- One of two flat side plates of an elbow brace's hinge. The forearm bar turns between them, and both hold two settable stop pawls.
- Datum: pivot axis; x forward, y up the arm.
- Pivot pin: 6 mm, at the origin.
- Upper-arm bar: 35 mm wide, centred on x = -18; two 5 mm rivets at (-26.5, 52) and (-9.5, 52).
- Dial on the outer plate: two 3 mm pegs at (0, 18) and (0, -18), which only stop it turning.
- Pawls: 2 mm thick, sliding radially under a light spring. The nose is at radius 26 when seated and 30.5 when drawn. Settings lie every 10 degrees from 205 degrees counter-clockwise through 0 to 75; a drawn pawl must not pass either end.
- Load: 16 N m on a stop, or about 290 N from the pawl on each plate.
- Indoors, with sweat. 100 a year.

The load falls on one small tooth, which settles the material. Notches 2.3 mm wide leave teeth 2.2 mm thick at the root. In a 1.5 mm plate, 290 N acting 1.83 mm up gives 290 × 1.83 / (1.5 × 2.2² / 6) = about 440 MPa. Soft C45 would yield. Hardened it would hold, but blackening does not keep sweat from it: the oxide is thin and porous, and C45 rusts under it. So the plate is 17-4PH stainless sheet, aged at 480 °C to at least 40 HRC; that yields at about 1170 MPa, well above the tooth's 440.

It is laser cut with its notches, and only the pivot hole is reamed. Both are done before ageing, which shrinks the steel by about 0.05%, or 0.003 mm on that hole. Then the heat tint, under which sweat would start rust, is pickled off and the plate is passivated. Above the floor's rounded corners the flanks run straight for 2.65 mm. Under load the pawl climbs 0.35 mm out of the corner, and from there it has no ramp to lift it further. Beyond them the teeth narrow to 0.4 mm at the rim, and a pawl released beside a tip slides into a notch. Its flat 2 mm nose can still stand on a tip, within 1.2 mm to either side, which is nearly half of each 5.2 mm step; there it stops nothing. So each pawl must be turned until it drops the last 4 mm into its notch before the arm is moved. Behind each end notch a lug reaches radius 35.5, 5 mm past the drawn nose.

The 3.4 mm peg holes leave the centring to the pivot. Both plates share one outline, so one cutting file serves both sides. The pawls are blackened C45, which sweat would rust all the faster against a stainless plate; their designer is asked to make them of the same steel, aged alike. The two rivets are nickel-plated steel, and would rust in the same way where setting cracks the nickel; stainless ones must take their place.

The model, in CadQuery:

```python
"""Hinge plate."""

import math
import cadquery as cq

STRUT_W = 35
STRUT_BACK = 18  # upper strut's middle behind the pivot
PLATE_R, PLATE_T, PLATE_TOP = 30, 1.5, 63  # 17-4PH stainless sheet, aged after cutting and reaming
HINGE_RIVET_Y, HINGE_RIVET_PITCH = 52, 17
RIVET_HOLE = 5.2
PIVOT_D = 6
NOTCH_STEP = 10
NOTCH_W, NOTCH_CORNER = 2.3, 0.5
NOTCH_FLANK_R, TOOTH_LAND = 29, 0.4  # beyond the straight flanks the teeth are pointed, so that a pin released beside a tip slides into a notch
LUG_R = 35.5  # a lug behind each end notch stops the drawn pin
FLEXION_STOP = 75
EXTENSION_STOP = 205
STOP_PIN_T, STOP_NOSE_R = 2, 26  # a flat pawl; under load 2.65 of it bears on the straight flanks of both plates' notches
DIAL_PEG_HOLE = 3.4
DIAL_PEG_R = 18


def polar(radius, angle, centre=(0, 0)):
    return (centre[0] + radius * math.cos(math.radians(angle)), centre[1] + radius * math.sin(math.radians(angle)))


def rounded(corners):
    """A polygon whose corners (x, y, radius) are rounded; the radius may be left off."""
    outline = cq.Workplane("XY")
    for i, (before, corner, after) in enumerate(zip(corners[-1:] + corners[:-1], corners, corners[1:] + corners[:1])):
        at, radius = cq.Vector(*corner[:2]), corner[2] if len(corner) > 2 else 0
        a, b = (cq.Vector(*before[:2]) - at).normalized(), (cq.Vector(*after[:2]) - at).normalized()
        half = math.acos(max(-1, min(1, a.dot(b)))) / 2
        start = at + a * (radius / math.tan(half)) if radius else at
        outline = outline.lineTo(start.x, start.y) if i else outline.moveTo(start.x, start.y)
        if radius:
            middle = at + (a + b).normalized() * (radius / math.sin(half) - radius)
            end = at + b * (radius / math.tan(half))
            outline = outline.threePointArc((middle.x, middle.y), (end.x, end.y))
    return outline.close()


def oblong(x0, x1, y0, y1, radius=0):
    return rounded([(x0, y0, radius), (x1, y0, radius), (x1, y1, radius), (x0, y1, radius)])


HINGE_RIVETS = [(-STRUT_BACK + side * HINGE_RIVET_PITCH / 2, HINGE_RIVET_Y) for side in (-1, 1)]
NOTCH_ANGLES = range(EXTENSION_STOP, FLEXION_STOP + 361, NOTCH_STEP)
NOTCH_FLOOR_R = STOP_NOSE_R - (NOTCH_W - STOP_PIN_T) / 2  # the pin's edges seat in the floor's corners


def beside_notch(angle, radius, aside):
    return polar(aside, angle + 90, polar(radius, angle))


def hinge_stem(top, play=0.0):
    """The upper strut's band, down to the lugs that flank the two end notches."""
    rear, front, flank = -STRUT_BACK - STRUT_W / 2, -STRUT_BACK + STRUT_W / 2, NOTCH_W / 2 + play
    return rounded([(0, 0), beside_notch(FLEXION_STOP, DIAL_PEG_R, flank), (*beside_notch(FLEXION_STOP, LUG_R, flank), 0.5), (front, LUG_R + 1.5, 2), (front, top, 2),
                    (rear, top, 2), (rear, -8, 6), (*beside_notch(EXTENSION_STOP, LUG_R, -flank), 0.5), beside_notch(EXTENSION_STOP, DIAL_PEG_R, -flank)])


half = NOTCH_W / 2
mouth = polar(PLATE_R, NOTCH_STEP / 2 - math.degrees(TOOTH_LAND / 2 / PLATE_R))
flank = [(NOTCH_FLANK_R, half), mouth, (LUG_R, mouth[1])]
gap = rounded(flank + [(x, -y) for x, y in flank[::-1]]).extrude(PLATE_T)
notch = oblong(NOTCH_FLOOR_R, PLATE_R + 1, -half, half, NOTCH_CORNER).extrude(PLATE_T)

plate = cq.Workplane("XY").circle(PLATE_R).extrude(PLATE_T)
for a in NOTCH_ANGLES:
    plate = plate.cut(gap.rotate((0, 0, 0), (0, 0, 1), a))
plate = plate.union(hinge_stem(PLATE_TOP).extrude(PLATE_T))
for a in NOTCH_ANGLES:
    plate = plate.cut(notch.rotate((0, 0, 0), (0, 0, 1), a))

result = (
    plate
    .pushPoints([(0, 0)]).circle(PIVOT_D / 2).cutThruAll()
    .pushPoints([(0, DIAL_PEG_R), (0, -DIAL_PEG_R)]).circle(DIAL_PEG_HOLE / 2).cutThruAll()
    .pushPoints(HINGE_RIVETS).circle(RIVET_HOLE / 2).cutThruAll()
)
```
